- The stiff core of a running robot's foot, between ankle and sole.
- Datum: the ankle axes' crossing; X forward, Y left, Z up.
- Ankle block: stands on the top face at Z = −49, from X = −61 to 25.5 and Y = −20 to 20. Four M6 screws go up into it at X = −28 and 12, Y = ±13.
- Shoe: three M3 screws go up into it at (70, 0) and (128, ±18). Its inside is 247 mm long at most and 102 mm wide at the forefoot; over the heel half its roof lies about 14 mm above this piece's top face at Y = ±27.
- Rubber sole: bonded to the flat underside, so nothing may stand out there.
- Load: the ankle can press the toe down with 230 N m.
- Indoors, dusty floors. 200 a year.

At push-off the forefoot is a cantilever from the ankle block's front edge. The plate reaches X = 161, so 230 N m means 1,430 N at its tip and 194 N m at that edge.

A plain 8 mm plate is 59 mm wide there and would see about 310 MPa on every hard step. Two ribs, 7 mm wide and 12 high, halve that to 153 MPa. They start 0.5 mm beside the block and run on to X = 115, where the load's lever is short enough for the plate alone. At 12 mm they still fit under the shoe's roof.

The outline is 84 mm wide at the forefoot and narrows to 56 mm beside the block, just outside the ribs.

All screws are countersunk from below, because the sole needs a flat face. 8 mm takes an M6 head and leaves metal under it. I mill the plate and its ribs from one piece of 7075-T6 and anodise it.

CAD program (CadQuery, mm):

```python
"""Foot plate. Two ribs beside the ankle block carry the forefoot's bending at push-off."""

import math
import cadquery as cq

ANKLE_HEIGHT = 62


def outline(plane, *wheels):
    """The wire of a band laid anticlockwise round wheels (u, v, r); r < 0 is a hollow bend."""
    runs = []
    for (u, v, r), (p, q, s) in zip(wheels, wheels[1:] + wheels[:1]):
        lean = math.atan2(q - v, p - u) - math.acos((r - s) / math.hypot(p - u, q - v))
        c, n = math.cos(lean), math.sin(lean)
        runs.append(((u + c * r, v + n * r), (p + c * s, q + n * s)))
    band = plane.moveTo(*runs[0][0])
    for (_, b), (c, _) in zip(runs, runs[1:] + runs[:1]):
        band = band.lineTo(*b).tangentArcPoint(c, relative=False)
    return band.close()


SOLE_TOP = 5 - ANKLE_HEIGHT
CLEARANCE = {2: 2.4, 2.5: 2.9, 3: 3.4, 4: 4.5, 5: 5.5, 6: 6.6, 8: 8.4}
SUNK_HEAD = 2.24  # ISO 10642 head per thread size

FOOT_TOP = SOLE_TOP + 8
FOOT_RIB = 12
BLOCK_SCREWS, SHOE_SCREWS = [(x, y) for x in (-28, 12) for y in (-13, 13)], [(70, 0), (128, -18), (128, 18)]

foot = outline(
    cq.Workplane("XY", origin=(0, 0, SOLE_TOP)),
    (-44, 0, 28), (10, -98, -70), (122, -3, 39), (122, 3, 39), (10, 98, -70),
).extrude(FOOT_TOP - SOLE_TOP)

ribs = (
    cq.Workplane("XY", origin=(0, 0, FOOT_TOP))
    .pushPoints([((112 - 34) / 2, y) for y in (-24, 24)])
    .slot2D(112 + 34 + 7, 7)
    .extrude(FOOT_RIB)
)
foot = foot.union(ribs)

# The screws are countersunk from below
for screws, m in ((BLOCK_SCREWS, 6), (SHOE_SCREWS, 3)):
    foot = (
        foot.faces("<Z")
        .workplane(origin=(0, 0, SOLE_TOP))
        .pushPoints([(x, -y) for x, y in screws])
        .cskHole(CLEARANCE[m], SUNK_HEAD * m, 90)
    )

result = foot
```
